A small vacuum furnace is built up on one plate, which holds it from behind. Datum: the plate's rear face and axis.

- Three posts with M3 ends, at 18 mm radius, 10°, 130° and 250°. Their 5 mm shoulders bear on the rear face.
- Heater can: 41.2 mm bore, 41.6 mm outside, its edge at 0.8 mm. Three M2 × 4 screws enter it radially at 3 mm height, at 90°, 210° and 330°. It comes off for service.
- Two ceramic bushes, 3 mm outside, pass through at 18 mm radius, 172.5° and 187.5°.
- Two thermocouple bushes, 2 mm outside, stand on the front at 3.5 mm height, 1.6 mm either side of the axis, at 90° and 270°. A 0.5 mm wire leaves each to the rear.
- The furnace is pumped out through the plate.
- About 750 °C at full power, 1e-10 mbar.
- Held level, 6 N acts across it, 70 mm in front.

We build 40 cells a year, with one plate each.

At about 750 °C the manganese in stainless steel would evaporate into the chamber, so the plate is molybdenum. It is turned, then drilled and tapped.

The body is 41 mm across and 5 mm thick, an easy fit in the can. A rim 41.6 mm across and 0.8 mm high stops the can's edge. The posts screw into threads that run right through. Held level, the furnace loads the worst post with about 6 N × 70 mm / (1.5 × 18 mm) = 16 N.

Three 5 mm holes on a 14 mm radius let the furnace pump out. They lie at the same angles as the can's screws, so each M2 thread opens into one and traps no gas. The screws end 0.3 mm short of the holes and don't obstruct them.

The thermocouple's bushes stand in seats 2.1 mm wide and 1.5 mm deep, each above a 1.4 mm hole. The wire passes and the bush can't, so the plate sets the sensor's height.

The part in CadQuery (millimetres):

```python
"""Base plate."""

from math import cos, radians, sin
import cadquery as cq

POWER_PORT = 180
CAN_FOIL = 0.2
CAN_BORE = 41.2
WELD_PLAY = 0.2
CAN_D = CAN_BORE + 2 * CAN_FOIL
RUNS = 24
RUN_R = 18
BASE_T = 5
BASE_RIM = 0.8
BUSH_PLAY = 0.1
VENT_D, VENT_R, VENT_ANGLES = 5, 14, (90, 210, 330)  # pump-out holes
CAN_SCREW = 2
CAN_SCREW_AT = 2.2
POST_THREAD = 3
POST_R = 18
POST_START = 10
POSTS = 3
RUN_START = POWER_PORT + 180 / RUNS
HEATER_BUSH, SENSOR_BUSH = (3, 1.6, 25), (2, 0.7, 15)
TWIN_PITCH = 3.2
SENSOR_SEAT = 1.5
SENSOR_HOLE = 1.4


def spot(r, angle, z=0):
    return (r * cos(radians(angle)), r * sin(radians(angle)), z)


def radial(angle, r, z):
    """A place on a cylinder, its z pointing outward."""
    return cq.Plane(origin=spot(r, angle, z), xDir=(0, 0, 1), normal=spot(1, angle))


TAILS = [spot(RUN_R, RUN_START - 360 / RUNS), spot(RUN_R, RUN_START)]
SENSOR_PLACES = [(0, side * TWIN_PITCH / 2) for side in (1, -1)]
POST_PLACES = [spot(POST_R, POST_START + i * 360 / POSTS) for i in range(POSTS)]
VENT_PLACES = [spot(VENT_R, a) for a in VENT_ANGLES]

plate = (
    cq.Workplane("XY")
    .circle(CAN_D / 2)
    .extrude(BASE_RIM)
    .faces(">Z")
    .workplane()
    .circle((CAN_BORE - WELD_PLAY) / 2)
    .extrude(BASE_T - BASE_RIM)
    .faces(">Z")
    .workplane()
    .pushPoints(TAILS)
    .hole(HEATER_BUSH[0] + BUSH_PLAY)
    .pushPoints(POST_PLACES)
    .hole(POST_THREAD)
    .pushPoints(VENT_PLACES)
    .hole(VENT_D)
    .pushPoints(SENSOR_PLACES)
    .cboreHole(SENSOR_HOLE, SENSOR_BUSH[0] + BUSH_PLAY, SENSOR_SEAT)
)
for a in VENT_ANGLES:
    screw = cq.Workplane(radial(a, VENT_R, BASE_RIM + CAN_SCREW_AT)).circle(CAN_SCREW / 2).extrude(CAN_D / 2)
    plate = plate.cut(screw)

result = plate
```
